Please design the lower deck in the tail of a three-wheeled lifter. It holds the foot of the steering tube, under which the drive wheel turns.

Take the steering axis as datum, x forward. The tube is 80 mm outside and ends flush with the deck's underside. Two upright cheeks of 10 mm plate stand 95 apart, and the deck closes the gap between them from x −67, where they end, to x 155, where a sloping belly plate begins.

The motor's 18 mm conduit comes straight down from the deck above at x 125. It needs a rubber grommet here that seats in a 32 mm hole. The wheel carries about 5 kN, and a side force at the ground reaches this deck as some 7 kN in its plane. Road water splashes it from below. 200 a year.

The load lies in the plate's own plane, so a flat plate welded along both cheeks is enough. Fore and aft, 7,000 N over two edges of 222 × 10 mm is under 2 MPa. I use 10 mm S355, the cheeks' thickness, which suits the welds, and cut it by laser.

The blank is a plain rectangle, 222 × 95. The tube's hole is 80.3 mm, a sliding fit for welding. It leaves only 7 mm of plate at each side, which is acceptable because the cheeks back those strips along their whole length.

The 32 mm grommet hole sits at x 125. Between the two holes 69 mm of plate remains. Small enough for the tumbler, the piece has its edges broken there, and it is powder coated after welding against the splash water.

The part in build123d (millimetres):

```python
"""Tail bottom."""

from build123d import *

PLATE = 10
SLIP = 0.3  # play of a boss or tube in the cut hole that it is welded into
GROMMET_T = 3
CHEEK_Y = 47.5
TAIL_X = -1297
BELLY_TOP_X = -1075
DRIVE_CABLE_HOLE, DRIVE_CABLE_D = (125, 0), 26  # ahead of the steering axis, outside the sweep of the drive's top plate
STEER_X = -1230
STEER_TUBE_D = 80
STOP_R = 58


def outline(*corners):
    """A polygon; a third number rounds that corner."""
    with BuildSketch() as sketch:
        Polygon(*[corner[:2] for corner in corners], align=None)
        for x, y, *radius in corners:
            if radius:
                fillet(sketch.vertices().sort_by_distance((x, y, 0))[0], radius[0])
    return sketch.sketch


def holes(d, points):
    """Round holes in the sketch that is being drawn."""
    with Locations(*[point[:2] for point in points]):
        Circle(d / 2, mode=Mode.SUBTRACT)


def opening(w, h, margin):
    """The clear way for hoses, round if it has no height, with a margin all round."""
    with BuildSketch() as sketch:
        RectangleRounded(w + 2 * margin, h + 2 * margin, h / 2 - 5 + margin) if h else Circle(w / 2 + margin)
    return sketch.sketch


def window(x, y, w, h=0):
    """A hole for a grommet in the sketch that is being drawn."""
    with Locations((x, y)):
        add(opening(w, h, GROMMET_T), mode=Mode.SUBTRACT)


front = BELLY_TOP_X
stop = False

with BuildPart() as part:
    with BuildSketch():
        add(outline((TAIL_X - STEER_X, -CHEEK_Y), (front - STEER_X, -CHEEK_Y), (front - STEER_X, CHEEK_Y), (TAIL_X - STEER_X, CHEEK_Y)))
        Circle((STEER_TUBE_D + SLIP) / 2, mode=Mode.SUBTRACT)
        window(*DRIVE_CABLE_HOLE, DRIVE_CABLE_D)
        if stop:
            holes(10, [(STOP_R, 0)])
    extrude(amount=PLATE)

result = part.part
```
